A robot's power cable enters its pressurised connection box through a window large enough for the plug. Once the plug is through, this part closes the window round the cable, and carries the cable's gland.

From the window's centre:
- The window is 48 mm wide and 86 mm high, in a flat steel wall.
- M4 threads in the wall lie 29.5 mm to either side, at mid-height and 42 mm above and below. They are 6.3 mm deep and blind.
- A gasket between wall and part settles at 0.8 mm.
- The gland is M32 x 1.5 with a 12 mm stud. Its lock nut is 5 mm thick and 36 mm across flats.
- Other screw heads and fittings begin 36.5 mm to the side and 51.5 mm above and below.

Inside pressure reaches 60 kPa at most, and the outside is splashed with thinner. One for each of 400 robots a year.

The neighbours leave 73 x 103 mm, and the window must be overlapped all round. A plate of 70 x 100 mm does both: it laps the wall by 11 mm at the sides and 7 mm at top and bottom, and stays 1.5 mm clear of the next fittings.

Pressure is a small load, 48 x 86 x 0.06 = 250 N over six screws. The gland's stud limits the thickness. With 4 mm of plate and 5 mm of nut, 3 mm of thread still shows. An M4 x 10 screw then enters the wall by 5.2 mm and doesn't touch the bottom.

The gland sits in a plain 32.6 mm hole in the middle, held by its nut, so the plate needs no thread. It is laser-cut from mild steel, tumbled to take off sharp edges, and zinc-plated.

CAD program (CadQuery, mm):

```python
"""Gland plate."""

import cadquery as cq


def corners(u, v):
    return [(u, v), (-u, v), (-u, -v), (u, -v)]


CLEAR = {2: 2.4, 3: 3.4, 4: 4.5, 5: 5.5, 6: 6.6, 8: 9, 10: 11, 16: 18}
CABLE_GLAND_D = 32
GLAND_PLATE, GLAND_PLATE_THICK = (70, 100, 8), 4
GLAND_PLATE_SCREWS = corners(29.5, 42) + [(29.5, 0), (-29.5, 0)]

length, width, r = GLAND_PLATE

result = (
    cq.Workplane("XY")
    .box(length, width, GLAND_PLATE_THICK, centered=(True, True, False))
    .edges("|Z")
    .fillet(r)
    .faces(">Z")
    .workplane(origin=(0, 0, 0))
    .hole(CABLE_GLAND_D + 0.6)
    .pushPoints(GLAND_PLATE_SCREWS)
    .hole(CLEAR[4])
)
```
